Below the drone's hook hangs a platform that carries a ring. The ring guides the sling line, or holds a strapped courier case of 5 kg. With the case alone aboard, full thrust makes it weigh 190 N; the sling load itself stays on the hook.

From the centre, in millimetres, front is −y:

- Ring: 232 mm flange on top, 192 mm collar reaching down through the platform, four M4 screws on a 104 mm radius at 25°, 115°, 205° and 295°
- Strap, 25 x 1.2, passes down at x = ±124, y = 0
- Hanger rods M5: (±128, ±247)
- Clamps on two cross tubes, flat tops under the platform, M5: (±190, ±232)
- A rangefinder looks down past it through 16 mm lenses at (175, −300) and (195, −300)

The legs pass at x = ±402. Rain and rotor wash. Sixty a year.

A 5 kg case asks little of a plate held at eight points, so I keep it thin: 2 mm 6061-T6, laser-cut and painted, with no bends.

As a check I put the whole 190 N at the middle of the 464 mm between the clamps. That is 22 N m. Across the centre, the ring's hole and the strap slots leave 405 mm of width, so the stress is 82 MPa.

The outline is 610 x 600 mm. Its corners are cut back in steps. A full rectangle would cover half of the rangefinder's view at y = −300; the cut edge passes about 24 mm from the nearer lens.

The ring's hole is 193 mm, half a millimetre clear of the collar all round. The strap slots are 6 x 29 mm with 2.5 mm corners, wide enough to thread webbing through. The tight strap bends round their edges. Left square by the laser, these could chafe it through in flight and drop the case, so the rims of both slots are rounded to 0.8 mm, above and below, and smoothed before painting. Hanger and clamp holes are 5.5 mm, so rods and cross tubes can settle before the nuts are tightened.

The part in FreeCAD (millimetres):

```python
"""Tray."""

import math

import FreeCAD as App
import Part
from FreeCAD import Vector


def sin(degrees):
    return math.sin(math.radians(degrees))


def cos(degrees):
    return math.cos(math.radians(degrees))


def tan(degrees):
    return math.tan(math.radians(degrees))


def four(x, y):
    return [(x, y), (-x, y), (-x, -y), (x, -y)]


def turned_by(point, degrees):
    return (point[0] * cos(degrees) - point[1] * sin(degrees), point[0] * sin(degrees) + point[1] * cos(degrees))


CLEAR = {3: 3.4, 4: 4.5, 5: 5.5, 6: 6.6, 8: 9.0}  # ISO 273 medium clearance holes
LEG_Y = 255
TRAY_T = 2
TRAY_CLAMP_X = 190
TRAY_PINCH = 23
TRAY_WAY = 180
FAIRLEAD_ROUND = 6
FAIRLEAD_SCREWS = [turned_by((104, 0), a + 25) for a in range(0, 360, 90)]
STRAP_SLOT = (6, 29, 2.5)
STRAP_SLOT_AT = 126
STRAP_ROUND = 0.8  # on the rims of both slots, which the tight strap bends round; smoothed before painting
TRAY_EDGE = [(305, 130, 20), (215, 238, 20), (170, 262, 20), (125, 300, 10)]
HANGER_AT = (128, 247)


def outline(corners):
    """A face through corners (x, y, radius)."""
    points, edges, ends = [Vector(x, y, 0) for x, y, radius in corners], [], []
    for k, (p, corner) in enumerate(zip(points, corners)):
        radius = corner[2]
        a, b = (points[k - 1] - p).normalize(), (points[(k + 1) % len(points)] - p).normalize()
        half = math.degrees(a.getAngle(b)) / 2
        back = radius / tan(half)
        ends.append((p + a * back, p + (a + b).normalize() * (radius / sin(half) - radius), p + b * back))
    for k, (start, middle, end) in enumerate(ends):
        edges.append(Part.LineSegment(ends[k - 1][2], start).toShape())
        edges.append(Part.Arc(start, middle, end).toShape())
    return Part.Face(Part.Wire(edges))


def both_sides(half):
    """Corners of the right half, bottom to top, completed by those of the left half."""
    return half + [(-x, *rest) for x, *rest in reversed(half)]


def quarters(corners):
    """Corners of the first quadrant, completed all round."""
    top = both_sides(corners)
    return top + [(-x, -y, *rest) for x, y, *rest in top]


def holes(d, places):
    return [Part.makeCylinder(d / 2, TRAY_T + 2, Vector(x, y, -1)) for x, y in places]


def oblong(length, width, radius, at=(0, 0)):
    return outline([(at[0] + x, at[1] + y, radius) for x, y in four(length / 2, width / 2)])


TRAY_SCREWS = four(TRAY_CLAMP_X, LEG_Y - TRAY_PINCH)


def make_tray():
    tray = outline(quarters(TRAY_EDGE)).extrude(Vector(0, 0, TRAY_T))
    cutters = holes(CLEAR[5], four(*HANGER_AT) + TRAY_SCREWS)
    cutters += holes(CLEAR[4], FAIRLEAD_SCREWS)
    cutters += holes(TRAY_WAY + 2 * FAIRLEAD_ROUND + 1, [(0, 0)])
    for x in (STRAP_SLOT_AT, -STRAP_SLOT_AT):
        cutters.append(oblong(*STRAP_SLOT, (x, 0)).extrude(Vector(0, 0, TRAY_T)))
    tray = tray.cut(cutters)
    rims = [edge for edge in tray.Edges if abs(edge.CenterOfMass.z - TRAY_T / 2) > TRAY_T / 4
            and abs(abs(edge.CenterOfMass.x) - STRAP_SLOT_AT) < STRAP_SLOT[0]
            and abs(edge.CenterOfMass.y) < STRAP_SLOT[1]]
    return tray.makeFillet(STRAP_ROUND, rims)


result = make_tray()
Part.show(result)
```
